This part carries everything else on a 300 g quadcopter whose rotors hang below it. Datum: middle of the motor square, on the motors' mounting plane; z up, nose towards −y, mm.

- Motors below, at (±40, ±40): four M2 threads, 2.3 deep, on a 9 circle, in line with x and y; the shaft's end stands 0.2 proud in the middle. Thrust 1.8 N each.
- Battery: two round cells side by side, 36.8 wide, 18.4 high, 68 long. Slides in from the rear, underside at z 3, front end at y −33.2, with 0.2 of tape between it and its stop; pushes forward with 2.4 N. A 10 wide strap needs an anchor.
- Speed controller, upright, its back at x −21.2: M1.6 screws at y ±23.75, z 12.5.
- Upper frame: four legs at y −17 and 25.5, inner faces at x ±41.05, 5.3 wide where they step inward at z 7, and 0.15 wider per mm above. Level M2 screws at z 4.5. Locate it fore and aft within 0.1.
- Landing gear below: M1.6 screws at (±9.2, ±9.5). A landing puts 6.3 N on each corner.
- 20 a year.

Uprights, lugs and thin bars in one stiff piece, 20 times a year, point to milling from 7075-T6 plate.

Bowed bars of 2.2 x 3 mm run from the motors to two battery rails. Landing bends them most: 6.3 N × 40 mm / 3.3 mm³ = 76 MPa. Side rails of 2 x 3 mm join the motors front to rear.

Each motor pad is 3.5 mm thick with a 1.5 mm dish for the screw heads. The 2 mm floor lets an M2 x 4 screw reach 2 mm into the motor, and a 4.2 mm hole in its middle clears the shaft's end.

Four uprights stand 37.6 mm apart, 0.4 mm clear of the pack on each side. At 15.5 mm they pass the cells' widest point, 12.2 mm up. Their rear inner edges are chamfered to lead the pack in. An arm from the front left upright stops it, and a crossbar at y 7.5 anchors the strap.

The lugs are 7 mm high, for the legs' steps. A horn beside each rises 1.5 mm more; front and rear horns face opposite ways, so together they locate the upper frame with 0.05 mm play each way, 0.1 mm in all.

The model, in CadQuery:

```python
"""Lower frame."""

import cadquery as cq

SIDES = (-1, 1)
CLEAR = {1.6: 1.8, 2: 2.2}
MOTOR_AT = 40
FRAME_Z = 24.5  # underside, above the floor
BAR_H, BAR_W = 3, 2.2
PAD_D, PAD_H = 16, 3.5
DISH_D, DISH_DEEP = 14, 1.5
CLIP_HOLE = 4.2
MOTOR_BOLTS = 9  # bolt circle of a 1404 motor
BOW_X, BOW_Y = 9.2, 15  # where the bowed bars turn and the battery rails join them
SIDE_RAIL_W, CELL_RAIL_W = 2, 3.2
POST_YS = (-17, 25.5)  # lugs and legs stand in line
LUG_W, LUG_H, LUG_HOLE_Z = 5, 7, 4.5
HORN_T, HORN_H, HORN_LEAD = 1.4, 1.5, 0.6  # a horn behind each front leg and before each rear one locates the upper frame
TUNNEL_W = 37.6
UPRIGHT_T, UPRIGHT_W, UPRIGHT_Y, UPRIGHT_H = 2.4, 5.4, 23.75, 15.5
UPRIGHT_LEAD = (1, 1.8)  # across and along: leads the battery into the tunnel
STRAP_BAR_Y = 7.5  # the battery strap is sewn round this bar
STOP_Y, STOP_T, STOP_H, STOP_TIP = -35, 1.6, 4, 9.4
FRAME_R = 1.7
ESC_SCREW_Z = 12.5
GEAR_SCREW_Y = 9.5
TUNNEL_X = TUNNEL_W / 2
UPRIGHT_X = TUNNEL_X + UPRIGHT_T / 2
CORNERS = [(-1, -1), (1, -1), (1, 1), (-1, 1)]
MOTORS = [(sx * MOTOR_AT, sy * MOTOR_AT) for sx, sy in CORNERS]
MOTOR_HOLES = [(MOTOR_BOLTS / 2, 0), (0, MOTOR_BOLTS / 2), (-MOTOR_BOLTS / 2, 0), (0, -MOTOR_BOLTS / 2)]
GEAR_SCREWS = [(sx * BOW_X, sy * GEAR_SCREW_Y) for sx, sy in CORNERS]
DECK_Z = 49.5
LEG_L, LEG_TOP_W, LEG_END_W = 23, 7, 4.6
LEG_GAP = 0.05
BOSS_H = 6.5
LEG_STEP_Z = FRAME_Z + LUG_H - DECK_Z


def inside_corner(edge):
    """Whether an upright edge of the bars is a sharp corner at which they turn inward."""
    c = edge.Center()
    on_pad_rim = abs(c.y) > MOTOR_AT - 1
    on_foot_corner = abs(abs(abs(c.x) - UPRIGHT_X) - UPRIGHT_T / 2) < 0.01
    return not on_pad_rim and not on_foot_corner


def lower_frame_bars():
    bars = cq.Workplane("XY").pushPoints(MOTORS).circle(PAD_D / 2).extrude(BAR_H)
    bars = bars.union(cq.Workplane("XY").rarray(2 * MOTOR_AT, 1, 2, 1).rect(SIDE_RAIL_W, 2 * MOTOR_AT).extrude(BAR_H))
    for s in SIDES:
        bow = [(-MOTOR_AT, s * MOTOR_AT), (-BOW_X, s * BOW_Y), (BOW_X, s * BOW_Y), (MOTOR_AT, s * MOTOR_AT)]
        bars = bars.union(cq.Workplane("XY").polyline(bow).offset2D(BAR_W / 2).extrude(BAR_H))
    bars = bars.union(cq.Workplane("XY").rarray(2 * BOW_X, 1, 2, 1).rect(CELL_RAIL_W, 2 * BOW_Y).extrude(BAR_H))
    bars = bars.union(cq.Workplane("XY").center(0, STRAP_BAR_Y).rect(2 * BOW_X, BAR_W).extrude(BAR_H))
    for sx, sy in CORNERS:  # the bar widens under each upright
        foot = [(UPRIGHT_X + u * (UPRIGHT_T / 2 + du), UPRIGHT_Y + u * v) for u in SIDES
                for du, v in ((-UPRIGHT_T, UPRIGHT_W / 2), (0.9, UPRIGHT_W / 2), (1.9, 1.5))]
        bars = bars.union(cq.Workplane("XY").polyline([(sx * x, sy * y) for x, y in foot]).close().extrude(BAR_H))
    return bars.edges("|Z").filter(inside_corner).fillet(FRAME_R)


def battery_stop():
    """The arm on the front left upright that the battery is pushed against."""
    outer, inner = TUNNEL_X + UPRIGHT_T, STOP_Y + STOP_T
    return (
        cq.Workplane("XY", origin=(0, 0, UPRIGHT_H))
        .polyline([(outer, -UPRIGHT_Y), (TUNNEL_X, -UPRIGHT_Y), (TUNNEL_X, inner), (STOP_TIP, inner), (STOP_TIP, STOP_Y), (outer, STOP_Y)])
        .close()
        .extrude(-STOP_H)
        .edges(cq.selectors.NearestToPointSelector((TUNNEL_X, inner, UPRIGHT_H - STOP_H / 2)))
        .fillet(FRAME_R)
    )


def leg_width(z):
    """A leg tapers from under its root to its end."""
    return LEG_TOP_W + (LEG_END_W - LEG_TOP_W) * max(-z - BOSS_H, 0) / (LEG_L - BOSS_H)


def horn_face():
    """How far a horn stands from the middle of its leg."""
    return round(leg_width(LEG_STEP_Z + HORN_H - HORN_LEAD) / 2 + LEG_GAP, 2)


frame = lower_frame_bars()
frame = frame.union(cq.Workplane("XY").pushPoints(MOTORS).circle(PAD_D / 2).extrude(PAD_H))

# lugs with their horns
horn, top = horn_face(), LUG_H + HORN_H
lug = [(-LUG_W / 2, BAR_H), (horn + HORN_T, BAR_H), (horn + HORN_T, top), (horn + HORN_LEAD, top), (horn, top - HORN_LEAD), (horn, LUG_H), (-LUG_W / 2, LUG_H)]
for y, way in zip(POST_YS, (1, -1)):
    for s in SIDES:
        frame = frame.union(
            cq.Workplane("YZ", origin=(s * MOTOR_AT, 0, 0))
            .polyline([(y + way * u, v) for u, v in lug])
            .close()
            .extrude(SIDE_RAIL_W / 2, both=True)
        )

# uprights
across, along = UPRIGHT_LEAD
outer, half = TUNNEL_X + UPRIGHT_T, UPRIGHT_W / 2
outline = [(TUNNEL_X, -half), (outer, -half), (outer, half), (TUNNEL_X + across, half), (TUNNEL_X, half - along)]
for sx, sy in CORNERS:
    frame = frame.union(
        cq.Workplane("XY")
        .polyline([(sx * x, sy * UPRIGHT_Y + y) for x, y in outline])
        .close()
        .extrude(UPRIGHT_H)
    )
frame = frame.union(battery_stop())

# motor seats
frame = frame.cut(cq.Workplane("XY", origin=(0, 0, PAD_H)).pushPoints(MOTORS).circle(DISH_D / 2).extrude(-DISH_DEEP))
frame = frame.cut(cq.Workplane("XY").pushPoints(MOTORS).circle(CLIP_HOLE / 2).extrude(PAD_H))
bolts = [(x + u, y + v) for x, y in MOTORS for u, v in MOTOR_HOLES]
frame = frame.cut(cq.Workplane("XY").pushPoints(bolts).circle(CLEAR[2] / 2).extrude(PAD_H))

# screw holes
frame = frame.cut(cq.Workplane("XY").pushPoints(GEAR_SCREWS).circle(1.6 / 2).extrude(BAR_H))
for s in SIDES:
    frame = frame.cut(
        cq.Workplane("YZ", origin=(s * MOTOR_AT, 0, 0))
        .pushPoints([(y, LUG_HOLE_Z) for y in POST_YS])
        .circle(2 / 2)
        .extrude(SIDE_RAIL_W / 2, both=True)
    )
frame = frame.cut(
    cq.Workplane("YZ", origin=(-UPRIGHT_X, 0, 0))
    .pushPoints([(s * UPRIGHT_Y, ESC_SCREW_Z) for s in SIDES])
    .circle(1.6 / 2)
    .extrude(UPRIGHT_T / 2, both=True)
)

result = frame
```
